In the counterbalance of a robot arm, oil under gas pressure pulls a piston into an 80 mm cylinder. The rod joins the piston to a bought rod end.

Lengths are from the centre of the rod end's eye.
- Rod end: M30 × 2 thread, 46 deep, with its face at 120.
- Piston: near face at 465, 40 long. Its bore is plain, 32 mm, for the first 14 mm and then threaded M30 × 2.
- The gland's seal, wiper and guide fit a 38 mm rod, which slides 233 mm through them.
- Oil pressure reaches 130 bar on the gland's side of the piston. The other side is vented, so no oil may creep through the piston's thread.
- The rod is only ever pulled. It moves all day in fine dust.

Quantity: 100 a year.

At 130 bar the ring between bore and rod, 3,890 mm², pulls with 51 kN. The smallest section is the 27 mm thread relief: 51 kN / 573 mm² = 89 MPa. As that load comes and goes all day, I take tempered 42CrMo4.

The rod is turned from bar, 425 mm long. Both shoulders, 345 mm apart, are square, so piston and rod end tighten against metal and not on their threads.

The surface between them is ground to 38 mm and hard chromed, since dust would soon score bare steel and then the seal. At the rod-end side a cone 3 mm long leads the seals on without cutting them.

A thread doesn't seal. So behind the piston's shoulder there is a plain land, 31.96 mm across, with a groove for an O-ring. It fits the plain part of the piston's bore and shuts the way to the thread. It also centres the piston.

The part in build123d (millimetres):

```python
"""Piston rod."""

from types import SimpleNamespace as Sizes
from build123d import *

ROD_D = 38
ROD_Z = (120, 465)
O_RING = Sizes(cord=2.5, depth=2, width=3.4)


def outline(points, plane=Plane.XY):
    """A closed sketch through (u, v) or (u, v, corner radius)."""
    with BuildSketch() as sketch:
        with BuildLine():
            Polyline([p[:2] for p in points], close=True)
        make_face()
        for u, v, radius in (p for p in points if len(p) == 3):
            fillet(sketch.vertices().sort_by_distance((u, v, 0))[0], radius)
    return plane * sketch.sketch.face()


def turned(profile, plane=Plane.XY, mode=Mode.ADD):
    """Revolves (radius, height) about the face's normal."""
    revolve(outline(profile, Plane(plane.origin, plane.x_dir, -plane.y_dir)), Axis(plane.origin, plane.z_dir), mode=mode)


def groove(radius, floor, start, width):
    return [(radius, start), (floor, start), (floor, start + width), (radius, start + width)]


def o_ring_groove(diameter, start):
    return groove(diameter / 2, round(diameter) / 2 - O_RING.depth, start, O_RING.width)


ROD_PROFILE = [(0, ROD_Z[0] - 40), (13.5, ROD_Z[0] - 40), (15, ROD_Z[0] - 38.5), (15, ROD_Z[0] - 4), (13.5, ROD_Z[0] - 4), (13.5, ROD_Z[0]), (18, ROD_Z[0]), (ROD_D / 2, ROD_Z[0] + 3)]
ROD_LAND, ROD_RING = 31.96, ROD_Z[1] + 4  # a land with an O-ring seals the piston on the rod
ROD_PROFILE += [(ROD_D / 2, ROD_Z[1]), (ROD_LAND / 2, ROD_Z[1]), *o_ring_groove(ROD_LAND, ROD_RING), *[(r, ROD_Z[1] + z) for r, z in ((ROD_LAND / 2, 11), (13.5, 11), (13.5, 15), (15, 15), (15, 38.5), (13.5, 40), (0, 40))]]

with BuildPart() as piston_rod:
    turned(ROD_PROFILE)

result = piston_rod.part
```
